- Covers the case of a vibrating screw feeder and carries the refill hopper above it.
- Case: 2 mm sheet steel, 220 mm square outside, with 14 mm corner radii and a plain top edge.
- The feeder's bowl is 184 mm across inside and centred, its rim 31 mm below the case's top edge.
- Hopper: outlet 44 mm square in the middle of a 112 x 140 mm foot. Four M5 screws from above, at ±45 and ±62 mm from the centre. It must come off for cleaning.
- Screws must fall freely from outlet to bowl, with no ledge to lodge on.
- Load: 5 kg with the hopper full, shaken by the feeder.
- One for each machine, 20 a year.

The outlet sets the opening. Its 44 mm square measures 62 mm across the corners, so a round 70 mm hole clears it everywhere and leaves no ledge. The hole is also far narrower than the bowl, so every screw lands inside.

The outline follows the case, 220 mm square with 14 mm corners, and is welded to its top edge. Flat DC01 of 2 mm, laser-cut, is enough: 50 N in the middle of an unpierced plate this size bends it about 0.2 mm, and the hole adds little.

Vibration would soon strip the two and a half turns of an M5 thread in 2 mm sheet. Four 6.4 mm holes take clinch nuts from below instead. They stand 2 mm down into the 31 mm gap over the bowl.

The part in CadQuery (millimetres):

```python
"""Feeder lid."""

import cadquery as cq


def grid(xs, ys):
    return [(x, y) for x in xs for y in ys]


def both(*values):
    return [side * v for v in values for side in (-1, 1)]


CLINCH = {5: (6.4, 8.7, 2), 6: (8.7, 11, 4)}  # self-clinching nuts: shank, body, height
PANEL_T = 2
FEEDER_SIDE = 220
HOPPER_SCREWS = grid(both(45), both(62))

result = (
    cq.Workplane("XY")
    .box(FEEDER_SIDE, FEEDER_SIDE, PANEL_T, centered=(True, True, False))
    .edges("|Z")
    .fillet(14)
    .faces(">Z")
    .workplane(origin=(0, 0, PANEL_T))
    .hole(70)
    .pushPoints(HOPPER_SCREWS)
    .hole(CLINCH[5][0])
)
```
